Two of these side members hang a camera's base from its tilt shafts, 24 a year. From the tilt axis, the shaft's flange on the outer side has a 30 mm pilot 2 mm high, M4 threads 11 mm fore and aft and 20 mm up and down, and a 5 mm dowel 22 mm below, standing 4.5 mm out; on the inner side the 60 mm long base has M5 threads 13 mm fore and aft at 54 mm below, and two 5 mm dowels standing 3 mm out on the centreline at 48 and 60 mm below. The base must adjust 10 mm up and down without twisting, an M4 brace screw enters 23 mm ahead and 27 mm below, a cable passes through the axis in a rubber bush for a 13 mm bore, whose flange, 16 mm across and 1.3 mm thick, is to be pinched against the pilot, and with the camera rolled 60° one side may carry 238 N along the tilt axis.

Height adjustment settles the shape. Two upright slots, 5.5 mm wide with 20 mm between end centres, let the base's M5 screws travel 10 mm either way. A 5.05 mm groove in the inner face guides both dowels, so the base stays square while the screws are loose. The groove opens at the bottom with a flared mouth for sliding the base in.

Each cheek is milled from 6061 plate, 8 mm thick and 60 mm wide to match the base, with a round head about the tilt axis. The side load bends it most at the base's screws in their lowest place: 238 N × 64 mm over about 469 mm³ is 32 MPa.

The outer face has a 30.05 mm recess, 3.1 mm deep, which takes the pilot and squeezes the bush's flange to 1.1 mm, a dowel hole for the drive torque and a 13 mm cable bore. The flange screws' heads are sunk flush inside. Brace threads on both sides of the centreline let one part serve left and right.

CAD program (CadQuery, mm):

```python
"""Cradle cheek. The base slides up and down it, to bring the mass centre level with the tilt axis."""

import cadquery as cq

SIDES = (1, -1)
CLEARANCE = {2.5: 2.9, 3: 3.4, 4: 4.5, 5: 5.5, 6: 6.6}
COUNTERBORE = {3: 6.2, 4: 7.5, 5: 9.2}
PILOT_D = 30
PILOT_H = 2
SHAFT_BORE = 13
FLANGE_SCREWS = [(a * 20, b * 11) for a in SIDES for b in SIDES]
DOWEL_AT = (22, 0)
DOWEL_D = 5
PILOT_RECESS = PILOT_H + 1.1
BALANCE_TRAVEL = 10  # of the base, each way up and down
CHEEK_T, CHEEK_BOTTOM = 8, -74
BASE_L = 60
BASE_SCREWS = [(s * 13, -54) for s in SIDES]
GUIDE_PINS = (-48, -60)
GUIDE_W = 5.05
GUIDE_DEPTH = 3.5
STAY_TOP = (23, -27)

GUIDE_END = GUIDE_PINS[0] + BALANCE_TRAVEL
GUIDE_MOUTH = [(-2 * GUIDE_W, CHEEK_BOTTOM - GUIDE_W), (2 * GUIDE_W, CHEEK_BOTTOM - GUIDE_W), (0, CHEEK_BOTTOM + GUIDE_W)]

cheek = (
    cq.Workplane("XY")
    .moveTo(-BASE_L / 2, 0)
    .threePointArc((0, BASE_L / 2), (BASE_L / 2, 0))
    .lineTo(BASE_L / 2, CHEEK_BOTTOM)
    .lineTo(-BASE_L / 2, CHEEK_BOTTOM)
    .close()
    .extrude(CHEEK_T)
    .edges("|Z")
    .edges("<Y")
    .fillet(5)
)

pilot = cq.Workplane("XY").circle(PILOT_D / 2 + 0.025).extrude(PILOT_RECESS)

cheek = (
    cheek.cut(pilot)
    .faces(">Z")
    .workplane(origin=(0, 0, CHEEK_T))
    # slots for the base screws
    .pushPoints(BASE_SCREWS)
    .slot2D(2 * BALANCE_TRAVEL + CLEARANCE[5], CLEARANCE[5], 90)
    .cutThruAll()
    # guide groove and its flared mouth
    .pushPoints([(0, CHEEK_BOTTOM)])
    .slot2D(2 * (GUIDE_END - CHEEK_BOTTOM) + GUIDE_W, GUIDE_W, 90)
    .cutBlind(-GUIDE_DEPTH)
    .polyline(GUIDE_MOUTH)
    .close()
    .cutBlind(-GUIDE_DEPTH)
    # flange screws, shaft, dowel and stay screws
    .pushPoints([(b, a) for a, b in FLANGE_SCREWS])
    .cboreHole(CLEARANCE[4], COUNTERBORE[4], 4)
    .pushPoints([(0, 0)])
    .hole(SHAFT_BORE)
    .pushPoints([(0, -DOWEL_AT[0])])
    .hole(DOWEL_D + 0.03)
    .pushPoints([(s * STAY_TOP[0], STAY_TOP[1]) for s in SIDES])
    .hole(4)
)

result = cheek
```
